- An M8 screw clamps a live copper block under an earthed aluminium carriage. The screw and its washer are live too. This part keeps them off the carriage.
- Carriage: 12 mm hole through 24 mm of metal; its top surface is 34 mm wide at the narrower of the two places.
- Under the hole lies an insulating pad with a 9 mm hole. The pad must take the clamping, not this part's lower end.
- Washer: 24 mm outside, 2 mm thick. The screw's head is 8 mm high.
- A fixed cover passes 18 mm above the carriage.
- The clamping force goes through this part under the washer.
- 600 a year; spatter and dust.

Both the screw's shank and its washer need insulating, so sleeve and flange are one turned piece of laminate. No joint is left between them for metal dust to bridge.

The sleeve is 11.8 mm outside and 8.5 mm inside, which leaves a wall of 1.65 mm. It reaches 23.5 mm into the 24 mm hole. The missing 0.5 mm makes sure that the flange seats and that the pad below is clamped.

The flange is 26 mm across, 1 mm wider than the washer all round, and 4 mm thick. Current would have to creep 5 mm over its edge to reach the carriage. The large washer spreads the clamping force over most of the flange. With washer and head the stack is 14 mm high and passes 4 mm under the cover.

The model, in build123d:

```python
"""Holder sleeve."""

from build123d import *

LEAD_IN = 0.5
INSULATOR_T = 2
RAIL_Z = 24
BLOCK_TOP = 24
CARRIAGE_T = 12
DECK_Z = RAIL_Z + BLOCK_TOP
HOLDER_TOP = 26
KEY_H = 8
KEY_TOP = HOLDER_TOP + KEY_H
HOLDER_SLEEVE_D = 12
HOLDER_SLEEVE_BORE = 8.5
HOLDER_FLANGE_D = 26
HOLDER_FLANGE_T = 4
ON_BASE = (Align.CENTER, Align.CENTER, Align.MIN)
HANGING = (Align.CENTER, Align.CENTER, Align.MAX)


def rims(part, *circles):
    """The round edges of a turned piece with these (diameter, z)."""
    return [e for e in part.edges().filter_by(GeomType.CIRCLE)
            if any(abs(2 * e.radius - d) < 1e-3 and abs(e.arc_center.Z - z) < 1e-3 for d, z in circles)]


d, length = HOLDER_SLEEVE_D - 0.2, DECK_Z + CARRIAGE_T - KEY_TOP - INSULATOR_T - 0.5
with BuildPart() as sleeve:
    Cylinder(HOLDER_FLANGE_D / 2, HOLDER_FLANGE_T, align=ON_BASE)
    Cylinder(d / 2, length, align=HANGING)
    chamfer(rims(sleeve.part, (d, -length)), LEAD_IN)
    Hole(HOLDER_SLEEVE_BORE / 2)

result = sleeve.part
```
